- Top shell of a humanoid's open head, over its sensors.
- Datum: the nodding axis, along x; y back, z up.
- It stands on a plate whose top is at z = 148, with 3.4 mm holes at x = ±40, y = -72 and -12, reached from below. A strut on each side carries the plate, from 43 to 56 out and from y = 3 to 23.
- On the plate a microphone array rises to z = 155. Under it hangs a lidar whose body ends at z = 105; the scanning head below that must see out all round.
- A depth camera looks forward under the brow, with lenses at z = 122, out to x = ±29.
- An oval face rim is glued into the front. Its edge peaks at z = 144 and is widest, ±65, at z = 78. The rim's outer skin, which the shell continues, is 84 to each side and 128 ahead at z = 118. Outside the oval the rim has cheeks, level on top at z = 105 and reaching back to y = -44, on which the shell's lower edge lies; a panel on each cheek stands 2 mm proud.
- Indoor use, knocks from hands. One a robot, 100 a year, no mould.

The sensors decide where this shell may be. Its lower edge stops at z = 105, level with the end of the lidar's body, so the scanning head looks out beneath it, except where the rim with its cheeks hides some 45° ahead on each side, and the plate's struts some 20° behind on each side. That misses the view all round, and no cut in this shell can free it: the lidar must move clear of rim and struts, onto a seat above the dome. In front I cut the brow along the face rim's oval up to z = 144. That frees the camera's view and gives the rim its glued edge.

Above, the skin closes in a dome at z = 194, with ample room over the microphones. A slightly raised panel, 2 mm proud, runs on at each temple.

The shell is 2.4 mm thick and printed in ABS, since one doubly curved piece at this number doesn't pay for a mould. It is sanded and painted dark. Four posts of 9 diameter grow from the dome down to the plate. Tapping screws of 2.9 enter them from below in 2.3 mm pilot holes, so no screw shows.

The part in CadQuery (millimetres):

```python
"""Helmet."""

import math
import cadquery as cq

NECK_BACK = 30
TAPPING_PILOT = 2.3
WALL = 2.4
STRUT_TOP = 143
HEAD_PLATE_T = 5
HEAD_ROWS = ((-38, 57, -123, -12, 2.2), (34, 68, -127, 18, 2.3), (68, 77, -130, 45, 2.3), (118, 84, -128, 62, 2.3), (194, 82, -123, 60, 2.3))
CHIN_R = 46
CROWN_R = 62
HELMET_FOOT = 105
TEMPLE, TEMPLE_PROUD = ((-102, -20), (-95, -12), (-84, 38, 150), (-70, 88, 60), (-44, 112, 20), (-8, 130, 10), (-40, 162, 30), (-82, 160, 8), (-95, 118, 80), (-92, 83, 150), (-96, 38, 150)), 2  # a panel from each temple to the jaw
FACE_OPENING = (57, -23, 78, 136)  # half width, bottom, widest, top
HELMET_BOLTS = [(x, y) for x in (-40, 40) for y in (-72, -12)]


def outline(workplane, *corners):
    """A polygon that starts at a sharp corner; a third number rounds that corner."""
    points = [cq.Vector(c[0], c[1]) for c in corners]
    sketch = workplane.moveTo(*corners[0])
    for k in range(1, len(corners)):
        here = points[k]
        if len(corners[k]) == 2:
            sketch = sketch.lineTo(here.x, here.y)
            continue
        r = corners[k][2]
        a = (points[k - 1] - here).normalized()
        b = (points[(k + 1) % len(points)] - here).normalized()
        half = a.getAngle(b) / 2
        back = r / math.tan(half)
        start, end = here + a * back, here + b * back
        middle = here + (a + b).normalized() * (r / math.sin(half) - r)
        sketch = sketch.lineTo(start.x, start.y).threePointArc((middle.x, middle.y), (end.x, end.y))
    return sketch.close()


def section(z, half, front, back, n):
    """A superellipse across z, as a front and a back curve."""
    edges, mid = [], (front + back) / 2
    for depth in (back - mid, front - mid):
        turns = [k * math.pi / 400 for k in range(401)]
        fine = [
            cq.Vector(
                half * math.copysign(abs(math.cos(t)) ** (2 / n), math.cos(t)),
                mid + depth * (abs(math.sin(t)) ** (2 / n) if 0 < k < 400 else 0),
                z,
            )
            for k, t in enumerate(turns)
        ]
        run = [0]
        for a, b in zip(fine, fine[1:]):
            run.append(run[-1] + (b - a).Length)
        points, i = [fine[0]], 0
        for k in range(1, 12):
            s = run[-1] * k / 12
            while run[i + 1] <= s:
                i += 1
            points.append(fine[i] + (fine[i + 1] - fine[i]) * ((s - run[i]) / (run[i + 1] - run[i])))
        points.append(fine[-1])
        tangents = [cq.Vector(0, math.copysign(run[-1] / 12, way * depth), 0) for way in (1, -1)]
        edges.append(cq.Edge.makeSpline(points, tangents=tangents, parameters=[float(k) for k in range(13)], scale=False))
    return cq.Wire.assembleEdges(edges)


def closed_end(row, depth, how):
    """Rows that close an end over depth: a "dome", or a barrel about "x" or "y"."""
    z, half, front, back, n = row
    mid, rows = (front + back) / 2, []
    for f in (0.12, 0.2, 0.3, 0.4, 0.5, 0.6, 0.7, 0.8, 0.87, 0.93, 0.97, 0.99, 1):
        wide, deep = {"dome": (f, f), "x": (1, f), "y": (f, 1)}[how]
        rows.append((z + depth * (1 - math.sqrt(1 - f * f)), half * wide, mid + (front - mid) * deep, mid + (back - mid) * deep, n))
    return rows


def even(rows):
    """Rows at even steps, on curves that pass through the given ones and never overshoot them."""
    steps = [math.hypot(b[0] - a[0], max(abs(v - u) for u, v in zip(a[1:4], b[1:4]))) for a, b in zip(rows, rows[1:])]
    rates = [[(v - u) / h for u, v in zip(a, b)] for a, b, h in zip(rows, rows[1:], steps)]
    slopes = [rates[0], *([2 * p * q / (p + q) if p * q > 0 else 0 for p, q in zip(a, b)] for a, b in zip(rates, rates[1:])), rates[-1]]
    out, count = [], min(max(round(sum(steps) / 10), 8), 32)
    for i in range(count):
        s, k = i * sum(steps) / (count - 1), 0
        while k < len(steps) - 1 and s > steps[k]:
            s, k = s - steps[k], k + 1
        t, h = s / steps[k], steps[k]
        out.append([(1 + 2 * t) * (1 - t) ** 2 * a + t * (1 - t) ** 2 * h * p + t * t * (3 - 2 * t) * b + t * t * (t - 1) * h * q for a, b, p, q in zip(rows[k], rows[k + 1], slopes[k], slopes[k + 1])])
    return out


def skin(rows, wall, bottom, top):
    """A smooth solid through rows; with wall, the room inside it. bottom, top: (depth, how) closes that end."""
    near = [(rows[max(k - 1, 0)], rows[min(k + 1, len(rows) - 1)]) for k in range(len(rows))]
    rows = [(r[0], *(r[i] + way * wall * math.hypot(1, (b[i] - a[i]) / (b[0] - a[0])) for i, way in ((1, -1), (2, 1), (3, -1))), r[4]) for r, (a, b) in zip(rows, near)]
    for way, (depth, how) in ((1, bottom), (-1, top)):
        first, *rest = rows[::way]
        first = (first[0] + way * wall, *first[1:])
        rows = (closed_end(first, way * (depth - wall), how) + rest)[::way]
    return cq.Workplane(obj=cq.Solid.makeLoft([section(*r) for r in even(rows)]))


HEAD_ENDS = dict(bottom=(CHIN_R, "y"), top=(CROWN_R, "dome"))


def face_view(workplane, grow):
    """The egg-shaped opening of the face."""
    half, bottom, widest, top = FACE_OPENING
    points = [
        (0, bottom - grow),
        (0.62 * half + 0.8 * grow, bottom + 22 - 0.6 * grow),
        (half + grow, widest),
        (0.76 * half + 0.7 * grow, top - 14 + 0.7 * grow),
        (0, top + grow),
    ]
    return workplane.spline(points, tangents=[(1, 0), (-1, 0)]).mirrorY()


def head_shell(wall):
    """The head's skin with its raised side panels."""
    panels = outline(cq.Workplane("YZ", origin=(-100, 0, 0)), *TEMPLE).extrude(200)
    return (
        skin(HEAD_ROWS, -TEMPLE_PROUD, **HEAD_ENDS)
        .intersect(panels)
        .union(skin(HEAD_ROWS, 0, **HEAD_ENDS))
        .cut(skin(HEAD_ROWS, wall, **HEAD_ENDS))
    )


above_foot = cq.Workplane("XY", origin=(0, 0, HELMET_FOOT)).rect(1800, 1800).extrude(300 - HELMET_FOOT)
opening = face_view(cq.Workplane("XZ", origin=(0, -NECK_BACK - 10, 0)), 8).extrude(200 - NECK_BACK - 10)

joint = cq.Workplane("XY", origin=(0, 0, STRUT_TOP + HEAD_PLATE_T))
bosses = joint.pushPoints(HELMET_BOLTS).circle(4.5).extrude(60).intersect(skin(HEAD_ROWS, WALL / 2, **HEAD_ENDS))
pilots = (
    cq.Workplane("XY", origin=(0, 0, STRUT_TOP + HEAD_PLATE_T))
    .pushPoints(HELMET_BOLTS)
    .circle(TAPPING_PILOT / 2)
    .extrude(10)
)

result = head_shell(WALL).intersect(above_foot).cut(opening).union(bosses).cut(pilots)
```
